A robot thumb swings across the palm and bends towards it, and this piece is the joint between the two axes. Put the origin on the bend axis, which runs along x, with z pointing out to the thumb: the swing axis is a 3 mm pin parallel to y at z = -17, held by palm lugs 20 mm apart, and an actuator eye 2.3 mm thick turns the piece from a pin parallel to y at z = -27.4. On the bend axis the thumb's root straddles it with an 8.6 mm gap on a 2 mm pin; a second eye, also 2.3 mm, pushes at z = 9.6, y = 8.8, and a 2 mm tie rod is pinned at z = -3.3, y = -3.0, both on pins along x. Each actuator gives 70 N; the left and the right hand need one each, 200 a year together.

Two axes at right angles and 70 N on each lever call for accurate holes more than for strength. So it is milled from 8 mm 6061 flat bar, which fits the thumb's 8.6 mm gap with 0.3 mm each side.

The shape is the same on both sides of its middle plane, so one piece serves both hands.

Round the swing pin it widens to a hub 19.6 mm long. That leaves 0.4 mm in all between the lugs, and the long bearing keeps the thumb from rocking. The tail is slit 2.5 mm wide for the swing actuator's eye. The head is slit the other way, also 2.5 mm, for the bend actuator's eye and the tie rod; this slit runs back to z = -7, behind the rod's end.

Pins that stay put are pressed into 1.98 mm holes. The bend and swing pins turn in 2.03 and 3.03 mm. With 5.1 mm of metal on a pin, clear of its chamfers, 70 N press with 70 / (2 x 5.1) = 7 MPa.

The part in build123d (millimetres):

```python
"""Thumb bracket."""

import math
from dataclasses import dataclass
from build123d import *

PIN_TIGHT = 1.98
PIN_FREE = 2.03
TONGUE_W = 8
FORK_DEPTH = 4
SLOT_W = 2.5
LUG_R = 3
BEND_TRAVEL = 45
SWING_CRANK = 10.4
SWING_HUB = (9, 19.6)
THUMB_OFFSET, THUMB_FROM = 17, 25


def arm_of(r, angle):
    return r * complex(math.cos(math.radians(angle)), math.sin(math.radians(angle)))


THUMB_CRANK = arm_of(13, 90 - BEND_TRAVEL / 2)
THUMB_LINK = arm_of(4.5, -90 - BEND_TRAVEL / 2), arm_of(6, 90 + BEND_TRAVEL / 2)


@dataclass
class Bore:
    """A hole that enters a face at `at`: plain, reamed, tapped, countersunk or counterbored."""

    at: Vector
    along: Vector
    d: float
    depth: float
    blind: bool = False
    reamed: bool = False
    tap: float = 0
    tap_depth: float = 0
    pitch: float = 0
    sink: float = 0
    recess: tuple = ()

    def __post_init__(self):
        self.at, self.along = Vector(self.at), Vector(self.along)

    def moved(self, place):
        return Bore(**{**vars(self), "at": point(place, self.at), "along": way(place, self.along)})


def point(place, p=(0, 0, 0)):
    return (place * Pos(Vector(p))).position


def way(place, v):
    return point(place, v) - place.position


def spun(outline, place=Location(), angle=360):
    """The solid that an outline of (r, z) sweeps about z."""
    return place * Solid.revolve(Face(Wire.make_polygon([(r, 0, z) for r, z in outline])), angle, Axis.Z)


def drill(holes):
    cutters = []
    for h in holes:
        top, r = -1.5, (h.tap or h.d) / 2
        mouth = [(r, top)]
        if h.sink:
            mouth = [(h.sink / 2 - top, top), (r, h.sink / 2 - r)]
        if h.recess:
            mouth = [(h.recess[0] / 2, top), (h.recess[0] / 2, h.recess[1]), (r, h.recess[1])]
        end = [(r, h.depth + 0.3), (0, h.depth + 0.3)]
        if h.blind:
            end = [(r, h.tap_depth), (h.d / 2, h.tap_depth)] * bool(h.tap) + [(h.d / 2, h.depth), (0, h.depth + 0.3 * h.d)]
        cutters.append(spun([(0, top), *mouth, *end], Plane(h.at, z_dir=h.along).location))
    add(cutters, mode=Mode.SUBTRACT)


def block(x, y, z, mode=Mode.ADD):
    add(Solid.make_box(x[1] - x[0], y[1] - y[0], z[1] - z[0], Plane((x[0], y[0], z[0]))), mode=mode)


def hull(circles):
    """The face round circles (centre, radius) that follow each other counter-clockwise, in a finger's side view."""
    spot = lambda p: Vector(0, p.imag, p.real)
    normals = [(b - a) / abs(b - a) * arm_of(1, -math.degrees(math.acos((r - s) / abs(b - a)))) for (a, r), (b, s) in zip(circles, circles[1:] + circles[:1])]
    edges = []
    for k, (centre, r) in enumerate(circles):
        before, after, (onward, s) = normals[k - 1], normals[k], circles[(k + 1) % len(circles)]
        middle = (after - before) / abs(after - before) * -1j
        edges.append(Edge.make_three_point_arc(*(spot(centre + r * n) for n in (before, middle, after))))
        edges.append(Edge.make_line(spot(centre + r * after), spot(onward + s * after)))
    return Face(Wire(edges))


def slab(circles, width, mode=Mode.ADD):
    extrude(hull(circles), width / 2, both=True, mode=mode)


def pin_holes(pins, width):
    return [Bore((width / 2, p.imag, p.real), (-1, 0, 0), d, width, reamed=True) for p, d in pins.items()]


BRACKET_CRANK, BRACKET_ANCHOR = THUMB_CRANK * arm_of(1, -THUMB_FROM), THUMB_LINK[0] * arm_of(1, -THUMB_FROM)
BRACKET_SLOT_FROM, BRACKET_FORK_W = -7, 8


def bracket_holes():
    return (pin_holes({0: PIN_FREE, BRACKET_CRANK: PIN_TIGHT, BRACKET_ANCHOR: PIN_TIGHT}, TONGUE_W)
            + [Bore((0, -SWING_HUB[1] / 2, -THUMB_OFFSET), (0, 1, 0), 3.03, SWING_HUB[1], reamed=True),
               Bore((0, -BRACKET_FORK_W / 2, -THUMB_OFFSET - SWING_CRANK), (0, 1, 0), PIN_TIGHT, BRACKET_FORK_W, reamed=True)])


side, (hub_w, hub_l), crank = (-TONGUE_W / 2, TONGUE_W / 2), SWING_HUB, -THUMB_OFFSET - SWING_CRANK
with BuildPart() as bracket:
    block(side, (-hub_l / 2, hub_l / 2), (-THUMB_OFFSET - hub_w / 2, -THUMB_OFFSET + hub_w / 2))
    block(side, (-BRACKET_FORK_W / 2, BRACKET_FORK_W / 2), (crank - LUG_R, 0))
    fillet([e for e in bracket.edges().filter_by(Axis.X) if abs(e.center().Y) < 5 and abs(e.center().Z + THUMB_OFFSET) < 5], 3)
    slab([(BRACKET_ANCHOR, LUG_R), (1 - 1j, 4), (BRACKET_CRANK, LUG_R), (-3 + 0.5j, LUG_R)], TONGUE_W)
    fillet([e for e in bracket.edges().filter_by(Axis.X) if abs(abs(e.center().Y) - BRACKET_FORK_W / 2) < 0.01 and e.center().Z > BRACKET_SLOT_FROM - 1], 3)
    block((-SLOT_W / 2, SLOT_W / 2), (-15, 15), (BRACKET_SLOT_FROM, 15), Mode.SUBTRACT)
    block(side, (-SLOT_W / 2, SLOT_W / 2), (crank - LUG_R, crank + FORK_DEPTH), Mode.SUBTRACT)
    drill(bracket_holes())

result = bracket.part
```
